Water and wet grass must not pass between a mower's blade motor and the plastic carrier that holds it. This concerns the shaft opening and all three mounting screws.

- Datum: the motor's axis.
- The motor's face is flat, with a 20 mm spigot in the middle.
- The carrier offers a ring-shaped land from 21 to 26.6 mm diameter, and three round pads of 12.9 mm on a 35 mm circle, 120 degrees apart.
- An 8.4 mm stand-off rises from the middle of each pad and fixes the gap at 1.6 mm.
- Grease from the motor's shaft seal may touch it.
- It is laid in by hand before the motor goes in.
- 60,000 a year.

A flat gasket covers all four leak paths in one piece, where separate rings would mean four small parts to place by hand. NBR tolerates both water and grease.

The sheet is 2 mm thick. In the 1.6 mm gap it is squeezed by 20%, and the stand-offs prevent more.

The outline is a triangle whose rounded corners are centred on the screws with a radius of 6.4 mm, so they match the pads. The holes are 8.6 mm for the 8.4 mm stand-offs, which leaves 2.1 mm of rubber round each. The 20.2 mm centre hole fits over the spigot. The straight sides pass 15.15 mm from the axis, outside the ring land.

The shape is the same in all three positions and on both faces, so it cannot be laid in wrongly. A steel-rule die cuts it from sheet.

The model, in FreeCAD:

```python
"""Face gasket. It seals round the pilot and round each screw's stand-off."""

import math
import FreeCAD as App
import Part
from FreeCAD import Vector

MOTOR_PCD = 35.0
GASKET_ID = 20.2
GASKET_T = 2.0
GASKET_HOLE = 8.6
GASKET_EYE = 12.8


def polar(radius, degrees):
    return Vector(radius * math.cos(math.radians(degrees)), radius * math.sin(math.radians(degrees)), 0)


MOTOR_SCREWS = [polar(MOTOR_PCD / 2, angle) for angle in (0, 120, 240)]

# An eye round each screw, joined by straight sides
eyes = [
    [at + polar(GASKET_EYE / 2, angle + turn) for turn in (-60, 0, 60)]
    for at, angle in zip(MOTOR_SCREWS, (0, 120, 240))
]
edges = []
for k, eye in enumerate(eyes):
    edges.append(Part.LineSegment(eyes[k - 1][-1], eye[0]).toShape())
    edges.append(Part.Arc(*eye).toShape())

gasket = Part.Face(Part.Wire(edges)).extrude(Vector(0, 0, GASKET_T))
holes = [Part.makeCylinder(GASKET_ID / 2, GASKET_T)]
holes += [Part.makeCylinder(GASKET_HOLE / 2, GASKET_T, at) for at in MOTOR_SCREWS]

result = gasket.cut(holes)
Part.show(result)
```
